Under the cover of an oil-filled transformer, one coil's lead ends to the side of its bushing and lower down. A link must join the two and carry 909 A at 400 V without a break.

- Datum: the hole in the bushing's flat spade, on the face that takes the link. The spade is 38 mm wide, reaches from 20 mm below the hole to 25 mm above it, and takes an M12 bolt.
- The coil's lead is an upright copper bar, 40 × 8 mm. Its centre line is 191 mm to the side, and its top is 75 mm below the datum.
- The lead's face is parallel to the spade's, 8 mm in front of it.
- Other live bars begin 145 mm below the datum. An earthed clamp stands 17 mm behind the spade's face plane.
- The oil reaches about 100 °C.
- 300 a year.

The two contact faces are parallel and 8 mm apart, so a flat 8 mm plate between them touches both without a bend. I cut it as an L from ETP copper, chosen for its conductivity.

Bending a 40 mm bar on edge to such a tight corner, 8 mm inside, would stretch its outer edge by 20 / 28 = 71%, and it would tear. Two straight bars would need another joint. Laser cutting gives the L in one piece, and 300 a year need no tool.

Both arms are 40 mm wide: 909 A / (40 × 8 mm) = 2.8 A/mm², which the oil around them can cool. 

The upright arm has one 13.5 mm hole for the M12 bolt, so the bushing can be unbolted. The level arm is brazed to the top 40 mm of the coil's lead. Its lower edge is 115 mm below the bolt, which leaves 30 mm to the live bars beneath.

The part in FreeCAD (millimetres):

```python
"""Phase link U.

The origin is on the bolt hole's axis, in the middle of the plate's thickness.
The spade's face is at X = 4; the coil's lead lies toward +Y, and Z points up.
"""

import FreeCAD as App
import Part
from FreeCAD import Vector


def row(count, pitch, middle=0):
    return [middle + (k - (count - 1) / 2) * pitch for k in range(count)]


CLEAR = {4: 4.5, 5: 5.5, 6: 6.6, 8: 9, 10: 11, 12: 13.5, 16: 17.5}
LV_BUSHING_Y = row(4, 150)
SKID = (120, 60, 6)
TANK_FLOOR_T = 6
BAND_H = 140
FIN_WALL_H = 830
RIM = (50, 100, 8)
GASKET_T, TANK_COVER_T = 6, 8
TANK_Z = SKID[1] + TANK_FLOOR_T
RIM_Z = TANK_Z + BAND_H + FIN_WALL_H + RIM[1]
COVER_Z = RIM_Z + GASKET_T + TANK_COVER_T
LIMB_PITCH = 390
LIMB_Y = row(3, LIMB_PITCH)
LEAD_W = 40
LEAD_T = 8
LEAD_OFFSET = 26
PHASE_LINK_Z = 930
SPADE_HOLE = -125


def edges_at(shape, y, z):
    """The edges along X whose middle is at (0, y, z)."""
    return [e for e in shape.Edges if (e.CenterOfMass - Vector(0, y, z)).Length < 1e-4]


phase = 2

run, low, w = LIMB_Y[phase] + LEAD_OFFSET - LV_BUSHING_Y[phase + 1], PHASE_LINK_Z - COVER_Z - SPADE_HOLE, LEAD_W / 2
s = w if run > 0 else -w

corners = [(-s, w), (s, w), (s, low + w), (run + s, low + w), (run + s, low - w), (-s, low - w)]
points = [Vector(-LEAD_T / 2, y, z) for y, z in corners]
bar = Part.Face(Part.makePolygon(points + points[:1])).extrude(Vector(LEAD_T, 0, 0))

# round the L's inner and outer corner
bar = bar.makeFillet(8, edges_at(bar, s, low + w))
bar = bar.makeFillet(w, edges_at(bar, -s, low - w))

# hole for the M12 bolt through the bushing's spade
bar = bar.cut(Part.makeCylinder(CLEAR[12] / 2, 2 * LEAD_T, Vector(-LEAD_T, 0, 0), Vector(1, 0, 0)))

result = bar
Part.show(result)
```
